Users plug a scanner and two USB devices into the deck of our robot. Please lay out the panel that holds the sockets.

It drops into a well of 37 x 96 mm with 5 mm corners. Taking the well's centre as origin, x along the short side, the floor has a window of 33 x 72 mm, and screw bosses for 2.9 mm screws at (11, ±41). One D-sub socket of shell size B is fitted from behind: nose 40.3 x 11, flange 53 x 12.5, screws 47 apart, and a nose that stands 6.2 mm over its flange and should stay as proud as possible. Its plug has a hood 16 mm wide. Two USB-C sockets, noses 10 x 4 and bodies 14 x 7, are bonded in. All three must be usable at once. Plugs are pushed and pulled by hand, indoors. 400 a year; the sockets may change with the scanner.

Since the sockets may change, I want openings that cost nothing to move: a flat panel of 5052-H32, cut by laser, tumbled and anodised.

It is 1.5 mm thick, which leaves 4.7 mm of the D-sub's nose above the face. The outline is 36.2 x 95.2 mm, 0.4 mm smaller than the well all round.

The D-sub lies at x = -9 and the USB sockets at x = 11, y = ±20. The D-sub plug's hood then ends at x = -1, about 10 mm from the nearer edge of the USB noses. Behind the panel, all flanges and bodies fit within the floor's window.

The D-sub's opening is 40.7 x 11.4 mm, with two 3.2 mm holes 47 apart; the USB openings are 10.4 x 4.4. Two more 3.2 mm holes take the screws into the deck, at the ends, where the well's floor supports the sheet.

The model, in build123d:

```python
"""Port panel."""

import math
from build123d import *

def both(*points):
    """The points and their mirror images across y = 0."""
    return [(x, side * y) for x, y in points for side in (-1, 1)]


SHEET_T = 1.5
PORT_X = 189
PORT = (37, 96)
PORT_PLUG_X = 180
USB_SOCKETS = both((200, 20))
PORT_SCREWS = both((200, 41))
DSUB, DSUB_W = (41.3, 47), 11  # D-sub shell B to IEC 60807-3: length of the body, pitch of the screws; width


def rounded(corners, z=0.0, plane=Plane.XY):
    """A sketch from corners (x, y) or (x, y, radius)."""
    ends = []
    for before, corner, after in zip([corners[-1], *corners], corners, [*corners[1:], corners[0]]):
        here, radius = Vector(*corner[:2], z), corner[2] if len(corner) > 2 else 0
        back, on = ((Vector(*other[:2], z) - here).normalized() for other in (before, after))
        half = math.radians(back.get_angle(on)) / 2
        leg, rise = radius / math.tan(half), radius / math.sin(half) - radius
        ends.append((here + back * leg, here + (back + on).normalized() * rise if radius else None, here + on * leg))
    edges = []
    for (start, middle, end), following in zip(ends, [*ends[1:], ends[0]]):
        edges += [Edge.make_three_point_arc(start, middle, end)] if middle else []
        edges.append(Edge.make_line(end, following[0]))
    face = Face(Wire(edges))
    return plane * (face if face.normal_at().Z > 0 else -face)


def prism(corners, z0, z1, mode=Mode.ADD, plane=Plane.XY):
    """Extrudes an outline from one height to another."""
    extrude(rounded(corners, z0, plane), z1 - z0, dir=plane.z_dir, mode=mode)


def box_outline(length, width, radius=0.0, centre=(0, 0)):
    return [(centre[0] + a * length / 2, centre[1] + b * width / 2, radius) for a, b in ((1, -1), (1, 1), (-1, 1), (-1, -1))]


def bosses(places, diameter, z0, z1, plane=Plane.XY, mode=Mode.ADD):
    """Round bosses between two heights."""
    with Locations(*[plane.location * Pos(x, y, (z0 + z1) / 2) for x, y in places]):
        Cylinder(diameter / 2, abs(z1 - z0), mode=mode)


def holes(places, diameter, z0, z1, plane=Plane.XY):
    bosses(places, diameter, z0, z1, plane, Mode.SUBTRACT)


with BuildPart() as panel:
    prism(box_outline(PORT[0] - 0.8, PORT[1] - 0.8, 4.6), 0, SHEET_T)
    prism(box_outline(DSUB_W + 0.4, DSUB[0] - 0.6, 2, (PORT_PLUG_X - PORT_X, 0)), 0, SHEET_T, Mode.SUBTRACT)
    holes(both((PORT_PLUG_X - PORT_X, DSUB[1] / 2)), 3.2, 0, SHEET_T)
    for x, y in USB_SOCKETS:
        prism(box_outline(4.4, 10.4, 2, (x - PORT_X, y)), 0, SHEET_T, Mode.SUBTRACT)
    holes([(x - PORT_X, y) for x, y in PORT_SCREWS], 3.2, 0, SHEET_T)

result = panel.part
```
